- Fixed outer gear of a two-stage planetary drive in a wheelchair's wheel; each stage reduces 5 to 1.
- Each stage has a sun of 18 teeth and three planets of 27 teeth, module 1, 20° pressure angle, on a 45 mm circle.
- From the inboard end, the planets' teeth run from 0.5 to 10.5 mm and from 17.5 to 27.5 mm.
- It sits in an aluminium housing bored 80 mm. A bearing plate lies at 0 and the cover's spigot begins at 27.5 mm.
- Peak output is 45 N·m, so about 43 N·m tries to turn it in the housing, in both directions.
- Runs in grease for life.
- 6,000 a year.

18 + 2 × 27 gives 72 teeth for either stage, so one ring 27.5 mm long serves both. It saves a joint, and both stages share one centre.

At the tooth roots the wall is only 2.8 mm. A ring this thin would warp in case-hardening, so I start from tempered 42CrMo4 tube and cut the teeth last. They run straight through, so a broach can cut them all in one pass. Their tips stop at 70.4 mm, 0.8 of a module inside the pitch circle.

The outside must hold 43 N·m, which is 1.1 kN at 40 mm radius, without a key that would cut into the wall. It is turned to 80.06 mm and knurled, and the knurl bites into the softer aluminium as the ring is pressed in. The leading end tapers to 79 mm over 1 mm, so the ring starts straight.

CAD program (CadQuery, mm):

```python
"""Ring gear. Its inboard end, the brief's 0, lies at z = 223.5, and z runs outboard."""

import math
import cadquery as cq


def polar(r, angle):
    return (r * math.cos(math.radians(angle)), r * math.sin(math.radians(angle)))


MODULE = 1
RING = 72
BACKLASH = 0.08
RING_GEAR_W = (223.5, 251)
GEAR_CASE_D = 80
RING_BORE = MODULE * (RING - 1.6)
RING_BLANK = [
    (RING_BORE / 2, RING_GEAR_W[0]),
    (GEAR_CASE_D / 2 - 0.5, RING_GEAR_W[0]),
    (GEAR_CASE_D / 2 + 0.03, RING_GEAR_W[0] + 1),
    (GEAR_CASE_D / 2 + 0.03, RING_GEAR_W[1]),
    (RING_BORE / 2, RING_GEAR_W[1]),
]


def flank(teeth, r, thick):
    """Half the angle of an involute tooth at a radius; thick: its width on the pitch circle."""
    pitch = MODULE * teeth / 2
    base = pitch * math.cos(math.radians(20))
    involute = lambda radius: math.tan(a := math.acos(min(base / radius, 1))) - a
    return math.degrees(thick / 2 / pitch + involute(pitch) - involute(r))


def teeth_points(teeth, radii, thick):
    return [
        polar(r, 360 * k / teeth + side * flank(teeth, r, thick))
        for k in range(teeth)
        for side, run in ((-1, radii), (1, radii[::-1]))
        for r in run
    ]


RING_TEETH = teeth_points(
    RING,
    [RING_BORE / 2 - 0.1, MODULE * RING / 2, MODULE * (RING / 2 + 1.2)],
    math.pi * MODULE / 2 + BACKLASH / 2,
)

teeth = (
    cq.Workplane("XY", origin=(0, 0, RING_GEAR_W[0]))
    .polyline(RING_TEETH)
    .close()
    .extrude(RING_GEAR_W[1] - RING_GEAR_W[0])
)

result = (
    cq.Workplane("XZ")
    .polyline(RING_BLANK)
    .close()
    .revolve(360, (0, 0, 0), (0, 1, 0))
    .cut(teeth)
)
```
